The warm, dark chamber of a plate reader needs a door that the outgoing plate carrier pushes open and a spring shuts.

Measure from the middle of the hinge pin, which is 3 mm thick and lies across the doorway. Sleeves cover the pin beyond 71 mm either side. The door frame's flat face is 3 mm inward of the axis. Its mouth starts at the chamber floor, 6 mm above the axis, and ends at 32 mm; it is 108 mm wide at the bottom. The floor's 4 mm edge is flush with the frame. The case opening round the door is 148 mm wide and reaches 37.5 mm above the axis.

The carrier's underside passes 7 mm above the axis. The spring sits on the pin, gives 3.4 N mm per radian, and its leg lies on the door's outer face. A jammed carrier pushes with 41 N. Ethanol wipes. 800 a year.

It must be light enough for a weak spring, wipeable, and have its hinge in one piece, so I mould it in ABS V0 with cores for the pin holes.

The plate is 3 mm thick, which fills the space between frame face and pin axis. It is 146 mm wide, 1 mm clear of the case on each side. It reaches from 3.5 to 35 mm above the axis, so it overlaps the mouth by 3 mm at the top, 19 mm at the sides and 2.5 mm on the floor's edge. That shades the gap without a seal.

Two 10 mm knuckles, bored 3.2 mm, end where the sleeves begin and leave the middle of the pin to the spring.

Under the carrier the door lies about 83° open. It weighs about 16 g, so it needs about 3 N mm to rise; the spring gives at least 3.4 x 1.45 = 4.9 N mm there.

The model, in OpenSCAD:

```openscad
// Flap. Its pin lies along x, and z points out of the chamber.

$fn = 96;

PIN_D = 3;
PIN_FREE = PIN_D + 0.2;
FLAP_R = 3;
FLAP_W = 146;
FLAP_H = 35;
FLAP_KNUCKLE = 10;

// Plate with its top at z = 0, rounded by r and drafted inwards going down
module plate(x0, x1, y0, y1, depth, r, taper) {
    hull()
        for (x = [x0 + r, x1 - r], y = [y0 + r, y1 - r])
            translate([x, y, -depth])
                cylinder(h = depth, r1 = r - depth * tan(taper), r2 = r);
}

// Round eye on the pin's axis, with a square foot that runs into the plate
module knuckle() {
    rotate([90, 0, 90])
        linear_extrude(FLAP_KNUCKLE) {
            translate([0, -FLAP_R]) square([FLAP_R + 1, FLAP_R]);
            circle(r = FLAP_R);
        }
}

difference() {
    union() {
        plate(-FLAP_W / 2, FLAP_W / 2, FLAP_R + 0.5, FLAP_H, FLAP_R, r = 2, taper = 1);
        for (x = [-FLAP_W / 2 + 2, FLAP_W / 2 - 2 - FLAP_KNUCKLE])
            translate([x, 0, 0]) knuckle();
    }
    translate([-FLAP_W / 2, 0, 0])
        rotate([0, 90, 0])
            cylinder(h = FLAP_W, d = PIN_FREE);
}
```
